Design the shut-off ball for a quarter-turn water valve with a 9 mm waterway. It turns between two ring seats with 35° conical faces, from 4.5 to 5.6 mm radius. The cones' free apexes lie 10.23 mm from the ball's centre, and the ball should bend each seat back by 0.15 mm along the flow. A stem drives it from above: its tang is 3.4 mm thick and 8.8 mm long, lies across the flow when open, and reaches down to 6.3 mm above the centre. The stem's collar starts at 8.7 mm. When shut, the ball must be free to slide along the flow onto the downstream seat. It goes in through an M20 × 1 threaded mouth. Expect 14 bar, water to 70 °C and up to 3 N m from the stem if it sticks; 200,000 a year.

The seats set the diameter: (10.23 + 0.15) × cos 35° = 8.5 mm radius, so 17 mm. That passes the threaded mouth and stays 0.2 mm under the stem's collar.

The slot runs across the bore. At shut it therefore points along the flow, and the ball can slide on the tang. It is 3.5 mm wide for the 3.4 mm tang, and open at both ends so that an end mill runs straight through. Its floor is 6.1 mm above the centre, 0.2 mm below the tang and 0.5 mm outside the seats' faces, so the shut ball offers them an unbroken surface.

The ports are faced flat, 14 mm apart, and their rims rounded at 0.5 mm so that they don't scrape the seats in passing.

The ball is turned from bar of lead-free brass C46500, which holds at most 0.2% lead. Brass C360 turns more quickly, but it holds about 3%, and people may drink the water that passes this valve. US law allows such fittings 0.25%, averaged over their wetted surfaces; C360 has twelve times that. The slower turning is the price. Sphere and rims are cut in one chucking; after boring and slotting, the ball is polished and plated to a hard, smooth chrome face.

The model, in FreeCAD:

```python
"""Ball, of lead-free brass C46500."""

import math

import FreeCAD as App
import Part
from FreeCAD import Vector

BORE = 9  # the clear waterway
BALL_D, BALL_W, PORT_R = 17, 14, 0.5
SLOT_W, SLOT_Z = 3.5, 6.1  # the slot's floor stays 0.5 outside the seats' faces when shut

# a sphere with flat ends, turned to lie along X
end_angle = math.degrees(math.asin(BALL_W / BALL_D))
ball = Part.makeSphere(
    BALL_D / 2, Vector(0, 0, 0), Vector(0, 0, 1), -end_angle, end_angle, 360
).rotated(Vector(0, 0, 0), Vector(0, 1, 0), 90)
port_edges = [
    edge
    for face in ball.Faces
    if isinstance(face.Surface, Part.Plane)
    for edge in face.Edges
]
ball = ball.makeFillet(PORT_R, port_edges)
ball = ball.cut(
    Part.makeCylinder(BORE / 2, BALL_D, Vector(-BALL_D / 2, 0, 0), Vector(1, 0, 0))
)

# across the bore, so that the shut ball floats onto its seat
slot = Part.makeBox(
    SLOT_W, BALL_D, BALL_D, Vector(-SLOT_W / 2, -BALL_D / 2, SLOT_Z)
)

result = ball.cut(slot)
Part.show(result)
```
